- Rubs along the steel legs of a table when a carrier drives between them slightly off line, at up to 0.7 m/s. It must not mark the legs or the paint.
- Datum: the carrier's front face, measured rearward along its flat side.
- The side begins at 46 mm, where the body's corner turns by 45 degrees. A strip 10 mm thick and 44 mm high covers that corner and must be met without a step.
- The next strip begins at 961 mm.
- Threads in the steel behind: M8 at 72 and 944 mm, M6 at 140, 509 and 876 mm, all on one level.
- Legs are 68 mm from the side when centred.
- The same piece should fit left and right. 24 a year.

Acetal slides on steel without grease and is softer than the legs, so the strip wears and they do not. A bevelled bar sawn to length needs no tool, which suits 24 a year.

The section is 44 × 10 mm, like the strip on the corner. Its outer edges are bevelled by 3 mm, so a leg cannot catch on them. The front end is cut at 22.5 degrees, half of the corner's turn, so both strips meet in a mitre. The rear end is square at 959 mm, with a 2 mm gap to the next strip.

All five screws are countersunk, with their heads 1.5 mm below the face. Flush heads would stand proud from the first wear, by 1 mm when the strip is due for replacement, and steel would mark the legs. An M8 head is 5 mm deep, which leaves 3.5 mm under it. The strip must still be checked often, and replaced once 1 mm has worn away. The section is symmetrical, so turning the strip over makes it fit the other side.

The part in CadQuery (millimetres):

```python
"""Front strip."""

import math
import cadquery as cq

CLEAR = {3: 3.4, 4: 4.5, 5: 5.5, 6: 6.6, 8: 9, 10: 11, 12: 13.5, 16: 17.5}  # clearance holes, ISO 273
CORNER = 46
COVER_TAIL = 960
STRIP_H = 44
STRIP_T = 10
STRIP_EDGE = 3
STRIP_SINK = 1.5  # from the face down to the screws' heads: the face wears, and steel must not reach the legs
STRIP_END = 1925
FRONT_STRIP_SCREWS = [(72, 8), (140, 6), (509, 6), (876, 6), (944, 8)]


def countersink(body, places, d):
    """Holes for ISO 10642 screws of size d, their heads sunk below the face."""
    return (
        body.faces(">Z")
        .workplane(origin=(0, 0, 0))
        .pushPoints(places)
        .cskHole(CLEAR[d], 2 * (1.12 * d + STRIP_SINK), 90)  # at 90 degrees, as much wider as it is deeper
    )


STRIP_CUTS = {"front": (CORNER, COVER_TAIL - 1, -22.5, 0), "rear": (COVER_TAIL + 1, STRIP_END, 0, -45), "lead-in": (0, 65, 22.5, 22.5)}  # from, to and the slant of each end
kind = "front"
screws = FRONT_STRIP_SCREWS

start, end, first, last = STRIP_CUTS[kind]
lean = lambda angle: STRIP_T * math.tan(math.radians(angle))
strip = (
    cq.Workplane("XZ")
    .polyline([(start, 0), (end, 0), (end + lean(last), STRIP_T), (start + lean(first), STRIP_T)])
    .close()
    .extrude(STRIP_H / 2, both=True)
    .edges("|X and >Z")
    .chamfer(STRIP_EDGE)
)
for x, d in screws:
    strip = countersink(strip, [(x, 0)], d)

result = strip
```
